Two collectors, one a pole, run one above the other behind a board and sum six modules' 75 A. Datum: x from the row's middle, y from the output plate's top, z back from the board; mm.
1. Board bolts, 3.5 thick with 8 mm washers: x 0, ±86.7, ±173.4, each ±6.35, y -6; one more at x 227.75, y -6 on one pole and -4.5 on the other.
2. Output plate below: M6 screws with 18 mm washers at z 17.6, at x -113 and -83 on the lower pole, 83 and 113 on the upper.
3. The lower screws are driven from above, past the upper collector, with an 8 mm driver.
4. Current: 300 A beside the plate, 150 A toward the ends.
5. Mains wires, 3.6 thick, cross at y -16.8 below the upper pole; stay 3 away. Free depth: z 36 as far as x ±142, but z 34 near x ±40, where mains wires rise behind the lower pole; beyond x ±142, mains wires pass behind the upper pole at z 19.
6. At most 40 K above 65 °C air.
7. 4,000 a year, no press tool.

One bar for both poles halves the variety, so I let its holes cover both cases. All four plate holes are 9 mm, wide enough for the driver, and the last board hole is a short slot.

The mains wires limit the leg on the board to 14.3 mm, which stays 3.2 mm clear of them. The section therefore has to come from a flange folded back. With 2.5 mm copper and a flange 29.6 mm deep I get 100 mm², or 3.0 A/mm² at 300 A, and 4.3 A/mm² for a few millimetres where a plate hole and a board hole coincide. Toward the ends the flange narrows to 14 mm, and at a bolt hole 51 mm² remains, or 2.9 A/mm² at 150 A.

The bolts sit 8.5 mm below the top, so their washers just clear the bend's inner radius of 2 mm. Reliefs at both ends of the bend let the leg run on flat. The bar is laser cut, folded, drilled and tinned.

The part in FreeCAD (millimetres):

```python
"""Busbar. Origin where the leg's face on the board meets the flange's top. Both poles take the same bar.

y = 0 lies 2.5 above the output plate's top, and z points at the board, so depths behind it are negative.
"""

import math

import FreeCAD as App
import Part
from FreeCAD import Vector

PITCH = 86.7
SLOT_X = [(i - 2.5) * PITCH for i in range(6)]
SIDES = (-1, 1)
CORNER = 2
BOARD_Z = 91
BOARD_T = 2.4
BOARD_BACK = BOARD_Z - BOARD_T
BOLT_HOLE = 4
BAR_T, BAR_R, BAR_LEG = 2.5, 2, 14.3
BAR_X, BAR_FLANGE_X, BAR_WIDE = (-187, 235), (-173, 222), 137
BAR_NARROW_DEPTH, BAR_DEPTH, BAR_TAPER = 14, 29.6, 7
BAR_RELIEF = BAR_T + BAR_R + 1              # reaches past the bend
BOLT_DROP, END_BOLT_X, END_BOLT_RISE = 8.5, SLOT_X[-1] + 11, 1.5
BOLT_X = [x + PITCH / 2 + s * 6.35 for x in SLOT_X[:-1] for s in SIDES]
OUT_X = 98
JOINT_SPAN = 30
JOINT_Z = 71
DRIVER_HOLE = 9
JOINT_X = [[s * OUT_X + k * JOINT_SPAN / 2 for k in SIDES] for s in SIDES]


def busbar_flange_outline():
    """(x, depth behind the board) of the flange's free edge."""
    (left, right), root = BAR_FLANGE_X, BAR_NARROW_DEPTH - BAR_TAPER
    wide = [(BAR_WIDE + BAR_TAPER, BAR_NARROW_DEPTH), (BAR_WIDE, BAR_NARROW_DEPTH + BAR_TAPER),
            (BAR_WIDE, BAR_DEPTH - CORNER), (BAR_WIDE - CORNER, BAR_DEPTH)]
    return [(right, root), (right - BAR_TAPER, BAR_NARROW_DEPTH), *wide, *[(-x, d) for x, d in reversed(wide)],
            (left + BAR_TAPER, BAR_NARROW_DEPTH), (left, root)]


def leg_slot(x, y, length, width):
    """Slot along y through the leg, centred on (x, y), with its length over the round ends."""
    r, h = width / 2, (length - width) / 2
    a, b = Vector(x + r, y - h, 0), Vector(x + r, y + h, 0)
    c, d = Vector(x - r, y + h, 0), Vector(x - r, y - h, 0)
    wire = Part.Wire([
        Part.LineSegment(a, b).toShape(),
        Part.Arc(b, Vector(x, y + h + r, 0), c).toShape(),
        Part.LineSegment(c, d).toShape(),
        Part.Arc(d, Vector(x, y - h - r, 0), a).toShape(),
    ])
    return Part.Face(wire).extrude(Vector(0, 0, -BAR_T))


BAR_HOLES = [(x, JOINT_Z - BOARD_BACK, DRIVER_HOLE if x else BOLT_HOLE) for x in (*JOINT_X[0], 0, *JOINT_X[1])]

(left, right), knee = BAR_FLANGE_X, BAR_T + BAR_R

leg = Part.makeBox(BAR_X[1] - BAR_X[0], BAR_LEG, BAR_T, Vector(BAR_X[0], -BAR_LEG, -BAR_T))
leg = leg.makeChamfer(CORNER, [e for e in leg.Edges if abs(e.tangentAt(e.FirstParameter).z) > 0.5])
bend_gap = Part.makeBox(right - left, 2 * knee, BAR_T, Vector(left, -knee, -BAR_T))
reliefs = [leg_slot(x, 0, 2 * BAR_RELIEF, BAR_T) for x in (left - BAR_T / 2, right + BAR_T / 2)]
bolt_holes = [Part.makeCylinder(BOLT_HOLE / 2, BAR_T, Vector(x, -BOLT_DROP, -BAR_T)) for x in BOLT_X]
end_bolt_slot = leg_slot(END_BOLT_X, END_BOLT_RISE / 2 - BOLT_DROP, END_BOLT_RISE + BOLT_HOLE, BOLT_HOLE)
for tool in (bend_gap, *reliefs, *bolt_holes, end_bolt_slot):
    leg = leg.cut(tool)

diagonal = math.sqrt(0.5)
outer_start, outer_end = Vector(left, -knee, 0), Vector(left, 0, -knee)
inner_start, inner_end = Vector(left, BAR_R - knee, -knee), Vector(left, -knee, BAR_R - knee)
outer_mid = Vector(left, knee * diagonal - knee, knee * diagonal - knee)
inner_mid = Vector(left, BAR_R * diagonal - knee, BAR_R * diagonal - knee)
bend_profile = Part.Wire([
    Part.Arc(outer_start, outer_mid, outer_end).toShape(),
    Part.LineSegment(outer_end, inner_start).toShape(),
    Part.Arc(inner_start, inner_mid, inner_end).toShape(),
    Part.LineSegment(inner_end, outer_start).toShape(),
])
bend = Part.Face(bend_profile).extrude(Vector(right - left, 0, 0))

points = [Vector(x, 0, -d) for x, d in [(left, knee), (right, knee), *busbar_flange_outline()]]
flange = Part.Face(Part.makePolygon(points + points[:1])).extrude(Vector(0, -BAR_T, 0))
for x, z, d in BAR_HOLES:
    flange = flange.cut(Part.makeCylinder(d / 2, BAR_T, Vector(x, 0, z), Vector(0, -1, 0)))

result = leg.fuse(bend).fuse(flange).removeSplitter()
Part.show(result)
```
